An air cylinder of 63 mm bore needs its rear end closed and its machine mounting provided. Sizes run from the mounting face, on the bore's axis.

- Barrel: end face at 15 mm; seat 64.5 mm wide and 3.7 mm deep, with a 0.7 mm lead-in. O-ring 62 x 1.5.
- Two screws on one diagonal of a 56.5 mm square: head 15.5 x 7.5, shank 12 x 19.5, at least 12 mm of it in the barrel. Heads stay below the face.
- M6 bolts pass on the other diagonal. A 12 mm sleeve enters 2 mm at the centre.
- Piston at rest: rim at 19.7 mm, 38 mm hub down to 10.2, 13 mm screw head down to 8.3.
- Cushion ring 54 x 42 x 3 mm, with a snap bead 0.4 high and 0.8 wide at its back.
- G1/8 port in the top; air must enter inside the cushion.
- The barrel's outline and switch slots continue through.
- Loads: 10 bar, and 9.8 kN on the cushion. Yearly need: 5,000.

The slots and outline match the barrel, so the blank is a slice of solid 6061-T6 profile. The spigot, cushion seat and pocket are turned on it, and the rest is drilled and tapped before anodising.

The spigot is 64.45 mm wide. Its O-ring groove starts 0.9 mm past the barrel's face, so the ring seals beyond the 0.7 mm lead-in. The gland of 1.17 mm squeezes the cord by 22%.

A 42 mm pocket takes the piston's hub. Its floor, 7 mm from the mounting face, clears the screw head by 1.3 mm and leaves 4.4 mm of metal over the 2.6 mm centring recess. The port's 5 mm drilling opens straight into this pocket, so no second airway is needed.

The cushion sits 2 mm deep and snaps into a 55 mm groove. Screw seats 8 mm deep sink the heads by 0.5 mm and put 12.5 mm of shank into the barrel. The M6 bolts get 6.8 mm holes, with 12 x 4.5 mm counterbores.

The part in CadQuery (millimetres):

```python
"""Rear cover."""

import math
import cadquery as cq

COVER_T = 15
HOLE_SQUARE = 56.5  # ISO 21287, size TG
CORNER = HOLE_SQUARE / 2
SCREW_CORNERS = [(CORNER, CORNER), (-CORNER, -CORNER)]
OTHER_CORNERS = [(-CORNER, CORNER), (CORNER, -CORNER)]
EDGE = 0.3  # chamfer at the mouth of a hole
SEAT_EDGE = 0.15  # the same on the mounting face and at the bolt holes
LEAD_ANGLE = 30  # lead-in for seals
LEAD_SLOPE = math.tan(math.radians(LEAD_ANGLE))
DRILL_POINT = 140
BODY = 75.5
FLANK_R = 19  # the sides curve in from the level of the corner holes
CORNER_R = 1.5
COVER_EDGE = 0.2
SLOT_PITCH = 29  # T-slots for type 8 position switches
SLOT_MOUTH = 5.4
SLOT_W = 6.6
SLOT_DEPTH = 5
SLOT_LIP = 1.5
SLOT_FLOOR_R = 0.7
SLOT_LIP_R = 0.25
COVER_SEAT_D = 64.5  # H8, a step at each end of the bore: it takes a cover's spigot, and the piston seal passes it freely
G1_8 = (9.73, 0.907, 8.8)  # ISO 228 G1/8
SPIGOT_D = COVER_SEAT_D - 0.05
SPIGOT_L = 3.7  # puts the whole O-ring groove past the barrel's lead-in
SPIGOT_LEAD = 0.3
SPIGOT_LAND = 0.8  # ahead of the O-ring groove
SPIGOT_END = COVER_T + SPIGOT_L
ORING_GROOVE_W = 2
ORING_GLAND = 1.17  # squeezes the cord by 22%
ORING_GROOVE_D = COVER_SEAT_D - 2 * ORING_GLAND
CUSHION_SEAT_DEPTH = 2
SNAP_GROOVE_D = 55
SNAP_GROOVE_W = 1
HEAD_SEAT_D = 16.5
HEAD_SEAT_DEPTH = 8
SHANK_HOLE_D = 12.3
PORT_X = -11.5  # seen from the cover's inner face
PORT_Z = 8.2  # from the cover's outer face
PORT_MOUTH_D = 10.2
PORT_TAP_L = 8
PORT_DRILL_L = 10
AIRWAY_D = 5
AIRWAY_Y = 13  # from the bore's axis; the port's drilling ends half its width past this, inside the pocket
AIRWAY_L = BODY / 2 - AIRWAY_Y + AIRWAY_D / 2
CENTRING_D = 12  # H9, for a centring sleeve
CENTRING_DEPTH = 2.6
BOLT_HOLE_D = 6.8  # for M6 through bolts
BOLT_SEAT_D = 12
BOLT_SEAT_DEPTH = 4.5
FLOOR_R = 0.5  # blend at the floor of the centring recess and the bolt seats
POCKET_D = 42  # takes the piston's hub
POCKET_FLOOR = 7
CUSHION_OD = 54
CUSHION_SEAT = SPIGOT_END - CUSHION_SEAT_DEPTH


def outline(length):
    """Outside of the section: flat on top and below, with sides that curve in toward the corners."""
    half = BODY / 2
    top = half - FLANK_R + math.sqrt(FLANK_R**2 - (half - CORNER) ** 2)
    mid_angle = math.asin((half - CORNER) / FLANK_R) / 2
    mid_x = half - FLANK_R + FLANK_R * math.cos(mid_angle)
    mid_y = CORNER + FLANK_R * math.sin(mid_angle)
    return (
        cq.Workplane("XY")
        .moveTo(half, -CORNER)
        .lineTo(half, CORNER)
        .threePointArc((mid_x, mid_y), (top, half))
        .lineTo(-top, half)
        .threePointArc((-mid_x, mid_y), (-half, CORNER))
        .lineTo(-half, -CORNER)
        .threePointArc((-mid_x, -mid_y), (-top, -half))
        .lineTo(top, -half)
        .threePointArc((mid_x, -mid_y), (half, -CORNER))
        .close()
        .extrude(length)
        .edges("|Z")
        .filter(lambda e: abs(abs(e.Center().x) - top) < 0.01)
        .fillet(CORNER_R)
    )


def switch_slot(length):
    """One undercut slot, in a face that looks along +x at x = 0."""
    mouth = cq.Workplane("XY").box(SLOT_DEPTH, SLOT_MOUTH, length, centered=(True, True, False))
    return (
        cq.Workplane("XY")
        .box(SLOT_DEPTH - SLOT_LIP, SLOT_W, length, centered=(False, True, False))
        .translate((-SLOT_DEPTH, 0, 0))
        .edges("|Z and <X")
        .fillet(SLOT_FLOOR_R)
        .union(mouth)
    )


def section(length):
    """The outline, with two switch slots in each side and two in the bottom."""
    slot = switch_slot(length)
    profile = outline(length)
    for angle in (180, 270, 0):
        for y in (-SLOT_PITCH / 2, SLOT_PITCH / 2):
            profile = profile.cut(slot.translate((BODY / 2, y, 0)).rotate((0, 0, 0), (0, 0, 1), angle))
    return (
        profile.edges("|Z")
        .filter(lambda e: max(abs(e.Center().x), abs(e.Center().y)) > BODY / 2 - SLOT_LIP - 0.01)
        .filter(lambda e: min(abs(e.Center().x), abs(e.Center().y)) < SLOT_PITCH / 2 + SLOT_W)
        .fillet(SLOT_LIP_R)
    )


def turned(*points):
    """A round piece about the z axis, from (radius, height) points."""
    return cq.Workplane("XZ").polyline(points).close().revolve(360, (0, 0, 0), (0, 1, 0))


def recess(d, depth, edge, floor_r=0):
    """A flat-bottomed seat with a chamfered mouth, from z = 0 upward."""
    seat = turned((0, 0), (d / 2 + edge, 0), (d / 2, edge), (d / 2, depth), (0, depth))
    if floor_r:
        seat = seat.faces(">Z").edges("%CIRCLE").fillet(floor_r)
    return seat


# The mounting face is z = 0 and the port looks along +y
cover = outline(COVER_T).faces("<Z").edges().chamfer(COVER_EDGE).intersect(section(COVER_T))

# Spigot with its O-ring groove
r, groove, flank = SPIGOT_D / 2, ORING_GROOVE_D / 2, SPIGOT_END - SPIGOT_LAND
cover = cover.union(
    turned(
        (0, COVER_T),
        (r, COVER_T),
        (r, flank - ORING_GROOVE_W),
        (groove, flank - ORING_GROOVE_W),
        (groove, flank),
        (r, flank),
        (r, SPIGOT_END - SPIGOT_LEAD),
        (r - SPIGOT_LEAD * LEAD_SLOPE, SPIGOT_END),
        (0, SPIGOT_END),
    )
)

# Cushion seat with its snap groove, and the pocket that the port's drilling opens into
cover = cover.cut(
    turned(
        (0, POCKET_FLOOR),
        (POCKET_D / 2, POCKET_FLOOR),
        (POCKET_D / 2, CUSHION_SEAT - EDGE),
        (POCKET_D / 2 + EDGE, CUSHION_SEAT),
        (SNAP_GROOVE_D / 2, CUSHION_SEAT),
        (SNAP_GROOVE_D / 2, CUSHION_SEAT + SNAP_GROOVE_W),
        (CUSHION_OD / 2, CUSHION_SEAT + SNAP_GROOVE_W),
        (CUSHION_OD / 2, SPIGOT_END - EDGE),
        (CUSHION_OD / 2 + EDGE, SPIGOT_END),
        (0, SPIGOT_END),
    )
)

# Seats of the flange screws
head_seat = recess(HEAD_SEAT_D, HEAD_SEAT_DEPTH, SEAT_EDGE)
for x, y in SCREW_CORNERS:
    cover = cover.cut(head_seat.translate((x, y, 0)))
cover = cover.cut(cq.Workplane("XY").pushPoints(SCREW_CORNERS).circle(SHANK_HOLE_D / 2).extrude(SPIGOT_END))

# G1/8 port, and the drilling below it
tap_r, drill_r, airway_r = G1_8[0] / 2, G1_8[2] / 2, AIRWAY_D / 2
point_slope = 1 / math.tan(math.radians(DRILL_POINT / 2))
port = (
    cq.Workplane("XY", origin=(PORT_X, BODY / 2, PORT_Z))
    .polyline(
        [
            (0, 0),
            (PORT_MOUTH_D / 2, 0),
            (tap_r, tap_r - PORT_MOUTH_D / 2),
            (tap_r, -PORT_TAP_L),
            (drill_r, -PORT_TAP_L),
            (drill_r, -PORT_DRILL_L),
            (airway_r, -PORT_DRILL_L - (drill_r - airway_r) * point_slope),
            (airway_r, -AIRWAY_L),
            (0, -AIRWAY_L - airway_r * point_slope),
        ]
    )
    .close()
    .revolve(360, (0, 0, 0), (0, 1, 0))
)
cover = cover.cut(port)

# Centring recess
cover = cover.cut(recess(CENTRING_D, CENTRING_DEPTH, SEAT_EDGE, floor_r=FLOOR_R))

# Counterbored holes for through bolts
bolt_seat = recess(BOLT_SEAT_D, BOLT_SEAT_DEPTH, SEAT_EDGE, floor_r=FLOOR_R)
bolt_hole = recess(BOLT_HOLE_D, COVER_T, SEAT_EDGE)
for x, y in OTHER_CORNERS:
    cover = cover.cut(bolt_seat.translate((x, y, 0)))
    cover = cover.cut(bolt_hole.translate((x, y, BOLT_SEAT_DEPTH)))

result = cover
```
